Each tail panel of our drone has a moving surface at its back edge. I need the skin for it, two pieces to a surface, 120 a year.

Datum is the hinge line at mid-length. The outside shape is fixed: a nose of 7.5 mm radius round the hinge line, then flat flanks to a trailing edge 58 mm aft and 2.2 mm thick. The surface turns 25 degrees each way between end faces 586 mm apart, and needs at least 1 mm free at each.

Inside are a 10 mm aluminium torque tube with a 1 mm wall on the hinge line, a rib at each end and a horn block in the middle; ribs and block are bonded to the tube and to the skin. The horn's round peg, 11.6 mm across, comes out through one face 10.2 mm aft of the hinge. Two fixed hinge eyes, 5 mm thick and 14.6 mm across, surround the tube at 20 mm either side of the middle, and are held from ahead.

Air load makes up to 0.6 Nm about the hinge. It works in rain.

The section is symmetric, so I split it along its middle plane: the upper and lower skins are then the same piece, and one forming tool makes all 120. Each is 1 mm polycarbonate, 583.4 mm long, which leaves 1.3 mm at either end. The nose is bonded with a 0.16 mm line. The trailing edge has no flat land: the inner faces stand 0.2 mm apart at the very edge and open by 0.22 mm for each mm ahead, so it takes a bead 3 mm deep of a gap-filling adhesive that suits polycarbonate. Between the slots and the end ribs, the closed shell carries the air load out to the ribs. The slots cut the nose through, so from the end ribs to the horn block I count on the tube alone: 0.3 Nm from either side makes 2.6 MPa in its wall, which is little for aluminium.

Split this way, the half nose and flat flank have no undercut and lift straight off the tool.

Two slots, 8 mm wide and reaching 9.5 mm aft of the hinge line, clear the fixed eyes with 1.5 mm a side. A 12 mm hole takes the horn's peg. Because both skins are alike, both have this hole; the horn block has to fill the one that isn't used.

CAD program (CadQuery, mm):

```python
"""Ruddervator skin."""

import math
import cadquery as cq

EDGE_GLUE = 0.16
ROOT_THICK = 50
EDGE = 1.1
SKIN = 1
FLAP_CHORD = 58
FLAP_R = 7.5
FLAP_PLAY = 1.3
FORK_X = 20
FORK_T = 5
HORN_D = 12
ARM = 26
ARM_ANGLE = -67
TAIL_FROM = 34
TAIL_TO = 620


def polar(radius, angle):
    return radius * math.cos(math.radians(angle)), radius * math.sin(math.radians(angle))


RUDDER_L = TAIL_TO - TAIL_FROM - 2 * FLAP_PLAY
WINDOW_R = 2

HORN_Y = polar(ARM, ARM_ANGLE)[0]


def flap_section(inset):
    """The section about the hinge line: a round nose, and flat flanks to the trailing edge."""
    radius, edge = FLAP_R - inset, max(EDGE - inset, 0.01)
    flank = math.degrees(math.asin((FLAP_R - EDGE) / FLAP_CHORD))
    y, z = polar(radius, 90 - flank)
    return (
        cq.Workplane("YZ")
        .moveTo(y, z)
        .threePointArc((-radius, 0), (y, -z))
        .lineTo(FLAP_CHORD, -edge)
        .lineTo(FLAP_CHORD, edge)
        .close()
    )


length = RUDDER_L

windows = (
    cq.Workplane("XY")
    .pushPoints([(side * FORK_X, 0) for side in (1, -1)])
    .rect(FORK_T + 3, 2 * FLAP_R + 4)
    .extrude(ROOT_THICK, both=True)
    .edges("|Z")
    .fillet(WINDOW_R)
)
horn_hole = cq.Workplane("XY").center(0, HORN_Y).circle(HORN_D / 2).extrude(FLAP_R + 1)

skin = (
    flap_section(0)
    .extrude(length / 2, both=True)
    .cut(flap_section(SKIN).extrude(length, both=True))
    .copyWorkplane(cq.Workplane("XY", origin=(0, 0, EDGE_GLUE / 2)))
    .split(keepTop=True)
    .cut(windows)
    .cut(horn_hole)
)

result = skin
```
